The cable sockets of a welding robot sit on a steel plate that closes an opening in the back of its cast-iron base, and the joint between them must keep out conductive dust. Measured from the centre of the opening, which is 192 by 98 mm with 8 mm corners, six M5 screws stand at x = −102, 0 and 102 and y = ±56; the plate is 220 by 127 mm, 6.35 mm thick, with 4 mm corners. Grease may reach the joint, the plate comes off for service, and 1,500 robots are built a year.

Both faces are flat and the plate is stiff, so a plain sheet gasket will seal. Nitrile rubber withstands the grease, and a steel-rule die cuts outline, window and holes together.

I choose 1.5 mm sheet, squeezed to 1.25 mm. That sixth takes up the waviness of a laser-cut plate without pushing the rubber out of the joint. Nothing limits the squeeze, so the screws must be tightened evenly.

The outline equals the plate's and the window equals the opening, which gives a band 14 mm wide or a little more all round. The 5.5 mm screw holes lie within the band. At its narrowest, beside the middle screws, 4.2 mm of rubber remains between hole and window, so dust that comes in along a screw still meets a seal. One closed piece has no joints to leak, and the screws hold it in place during assembly.

The model, in build123d:

```python
"""Plate gasket. The centre of the opening lies at x = 0, y = 85."""

from build123d import *

CLEAR = {3: 3.4, 4: 4.5, 5: 5.5, 6: 6.6, 8: 9, 10: 11, 12: 13.5, 16: 16.5}
BOX_HALF = 114
BOX_MID = 85
GASKET = 1.5
CUT = Mode.SUBTRACT


def oblong(u0, u1, v0, v1, radius=0):
    return [(u0, v0, radius), (u1, v0, radius), (u1, v1, radius), (u0, v1, radius)]


def centred(width, height, radius=0, at=(0, 0)):
    return oblong(at[0] - width / 2, at[0] + width / 2, at[1] - height / 2, at[1] + height / 2, radius)


def grid(us, vs):
    return [(u, v) for u in us for v in vs]


BOX_MOUTH = centred(192, 98, 8, (0, BOX_MID))
PLATE_SCREWS = grid((-102, 0, 102), (BOX_MID - 56, BOX_MID + 56))


def place(way, level=0, at=(0, 0)):
    """The plane at that level whose normal points the given way, such as "-Y"."""
    k = "XYZ".index(way[-1])
    normal = [(-1 if way[0] == "-" else 1) * (i == k) for i in range(3)]
    return Plane((*at[:k], level, *at[k:]), x_dir=(1, 0, 0) if k else (0, 1, 0), z_dir=normal)


def across(axis, level):
    return place("-Y" if axis[-1] == "Y" else axis[-1], level)


def outline(points, plane=Plane.XY):
    """A closed sketch through (u, v) or (u, v, corner radius)."""
    with BuildSketch(plane, mode=Mode.PRIVATE) as sketch:
        with BuildLine():
            Polyline([p[:2] for p in points], close=True)
        make_face()
        for u, v, radius in (p for p in points if len(p) > 2 and p[2]):
            fillet(sketch.vertices().sort_by_distance((u, v, 0))[0], radius)
    return sketch.sketch


def prism(axis, points, a, b, mode=Mode.ADD):
    return extrude(outline(points, across(axis, min(a, b))), abs(b - a), dir=place(axis[-1]).z_dir, mode=mode)


def rod(axis, d, a, b, at=((0, 0),), mode=Mode.ADD):
    with Locations(*[place(axis, (a + b) / 2, p) for p in at]):
        Cylinder(d / 2, abs(b - a), mode=mode)


def flat_piece(points, thickness, *holes):
    """A flat blank with holes given as (diameter, places)."""
    with BuildPart() as blank:
        prism("Z", points, 0, thickness)
        for d, at in holes:
            rod("Z", d, 0, thickness, at, CUT)
    return blank.part


PLATE = centred(2 * BOX_HALF - 8, 127, 4, (0, BOX_MID))

with BuildPart() as gasket:
    add(flat_piece(PLATE, GASKET, (CLEAR[5], PLATE_SCREWS)))
    prism("Z", BOX_MOUTH, 0, GASKET, CUT)

result = gasket.part
```
